- Round ear base on each side of a toy robot's head; it carries a flag-shaped fin.
- Datum: the ear's axis, x outward from the head's middle.
- Head: a 33.3 mm hole, parted by a vertical seam. The wall's inner face is at x = 37.7, and ribs end at x = 36.1 behind it.
- Two of these ribs, 1.2 mm thick, stand level with the axis in front and behind. They reach in to radius 16.65 and can stop rotation.
- Fin: a 22 mm cap with its back at x = 45.1. Two 4.6 mm bosses end at x = 42.6, one on the axis and one 7 mm out, 24° behind vertical. They take 2.3 mm screws from inside.
- The fin's stem leaves between 5° and 47° behind vertical, on both ears.
- Load: 70 N outward on the fin, 34 mm from the axis.
- 200,000 a year, half for each side.

Left and right ears lean opposite ways as seen from outside, so the aim is one moulding that fits both. The disc is symmetrical about its gap for the stem, which opens 23° to each side. Its edge has four notches, 1.6 mm wide, at 24° above and below level. On either ear, two of them land on the head's ribs.

A flange, 35.8 mm across and 1.2 mm thick, is caught between wall and ribs when the head closes. Under the 70 N pull its near edge bears on the wall with about 106 N, and the far side on the ribs with 36 N.

The body is an ABS cup with a 1.6 mm wall and a floor of about 2 mm. A raised rim, 24.4 mm inside, surrounds the fin's cap. Two sockets of 4.8 mm take the fin's bosses and leave 1.5 mm under each screw's head.

The model, in build123d:

```python
"""Ear disc. About x, with the gap for the fin upward."""

import math
from build123d import *

CUT = Mode.SUBTRACT
DRAFT = 1.0
PLAY = 0.1
CLEAR_D = 2.6
BOSS_D = 4.6
EAR_D = 33
EAR_SHOULDER_X = 44.6
EAR_RIM_X = 47
EAR_RIM_D = 28.2
EAR_DISH_D = 24.4
EAR_FLANGE_D, EAR_FLANGE_X, EAR_POST_X, EAR_POST_T, EAR_SCREW_RS = 35.8, (36.2, 37.4), 42.6, 1.5, (0, 7)  # the second screw lies under the fin's root
FIN_X = (45.1, 50.7)
FIN_LEAN = 24


def tan(degrees):
    return math.tan(math.radians(degrees))


def polar(r, degrees, centre=(0, 0)):
    return centre[0] + r * math.cos(math.radians(degrees)), centre[1] + r * math.sin(math.radians(degrees))


def spot(axis, u, v, w):
    """The point w along an axis; u and v are the two other coordinates in the order x, y, z."""
    return Vector({"x": (w, u, v), "y": (u, w, v), "z": (u, v, w)}[axis])


def rect(u0, u1, v0, v1, r=0):
    return [(u0, v0, r), (u1, v0, r), (u1, v1, r), (u0, v1, r)]


def outline(axis, corners, w, grow=0):
    """A closed outline of lines and corner arcs at w along the axis, set outward by grow (one value, or one for each side)."""
    count, points = len(corners), [Vector(c[0], c[1]) for c in corners]
    grows = grow if isinstance(grow, list) else [grow] * count
    hand = math.copysign(1, sum(points[k - 1].cross(points[k]).Z for k in range(count)))
    ways = [(points[(k + 1) % count] - points[k]).normalized() for k in range(count)]
    outs = [Vector(d.Y, -d.X) * hand for d in ways]
    arcs = []
    for k, corner in enumerate(corners):
        a, b, turn = outs[k - 1], outs[k], ways[k - 1].cross(ways[k]).Z
        p = points[k] + Vector(grows[k - 1] * b.Y - grows[k] * a.Y, grows[k] * a.X - grows[k - 1] * b.X) / turn
        if len(corner) > 2 and corner[2]:
            r = max(corner[2] + math.copysign(1, turn * hand) * (grows[k - 1] + grows[k]) / 2, 0.15)
            half = ways[k - 1].get_angle(ways[k]) / 2
            middle = p + (ways[k] - ways[k - 1]).normalized() * r * (math.hypot(1, tan(half)) - 1)
            arcs.append([p - ways[k - 1] * r * tan(half), middle, p + ways[k] * r * tan(half)])
        else:
            arcs.append([p])
    arcs, edges = [[spot(axis, p.X, p.Y, w) for p in arc] for arc in arcs], []
    for arc, following in zip(arcs, arcs[1:] + arcs[:1]):
        edges += [Edge.make_three_point_arc(*arc)] if len(arc) > 1 else []
        edges.append(Edge.make_line(arc[-1], following[0]))
    return Wire(edges)


def stack(axis, corners, *levels):
    """A solid through one outline at several levels (w, grow): drafted walls, bevels and steps."""
    return Solid.make_loft([outline(axis, corners, w, grow) for w, grow in levels], ruled=True)


def prism(axis, corners, w0, w1, draft=0, grow=0):
    """An outline drawn from w0 to w1, widening by the draft as it goes."""
    if not draft:
        return Solid.extrude(Face(outline(axis, corners, w0, grow)), spot(axis, 0, 0, w1 - w0))
    return stack(axis, corners, (w0, grow), (w1, grow + abs(w1 - w0) * tan(draft)))


def rod(axis, at, d, w0, w1, draft=0):
    """A boss, pin or hole of diameter d at w0, widening by the draft toward w1."""
    base, high = Plane(spot(axis, *at, w0), z_dir=spot(axis, 0, 0, w1 - w0)), abs(w1 - w0)
    return Solid.make_cone(d / 2, d / 2 + high * tan(draft), high, base) if draft else Solid.make_cylinder(d / 2, high, base)


def turned(axis, at, corners):
    """A solid of revolution from an outline of (radius, w, corner radius)."""
    face = Face(outline("z", corners, 0))
    base = Plane(spot(axis, *at, 0), x_dir=spot(axis, 0.6, 0.8, 0), z_dir=spot(axis, 0, 0, 1))
    return base * Solid.revolve(face.rotate(Axis.X, 90), 360, Axis.Z)


r, (x0, x1), floor = EAR_D / 2, EAR_FLANGE_X, FIN_X[0]
with BuildPart() as disc:
    add(turned("x", (0, 0), [
        (r - 1.6, x0), (EAR_FLANGE_D / 2, x0), (EAR_FLANGE_D / 2, x1), (r, x1), (r - 0.15, EAR_SHOULDER_X, 1), (EAR_RIM_D / 2, EAR_RIM_X, 0.6), (EAR_DISH_D / 2 + 0.4, EAR_RIM_X, 0.5), (EAR_DISH_D / 2, floor),
        (0, floor), (0, floor - 2.1), (r - 1.8, floor - 1.8, 1)]))
    add(prism("x", [polar(reach, 90 + s * 23) for reach, s in ((8, 1), (22, 1), (22, -1), (8, -1))], floor, 50), mode=CUT)
    add(prism("x", rect(-3.8, 3.8, -3.8, EAR_SCREW_RS[1] + 3.8, 3.7), EAR_POST_X - EAR_POST_T, floor - 1, DRAFT))
    add([rod("x", (0, z), BOSS_D + 2 * PLAY, EAR_POST_X, floor + 1, 3) for z in EAR_SCREW_RS], mode=CUT)
    add([rod("x", (0, z), CLEAR_D, x0, floor) for z in EAR_SCREW_RS], mode=CUT)
    for angle in (FIN_LEAN, -FIN_LEAN, 180 + FIN_LEAN, 180 - FIN_LEAN):  # notches for the head's ribs, on either side of it
        add(prism("x", rect(r + 0.05, r + 3, -0.8, 0.8), x0 - 1, x1 + 1).rotate(Axis.X, angle), mode=CUT)

result = disc.part
```
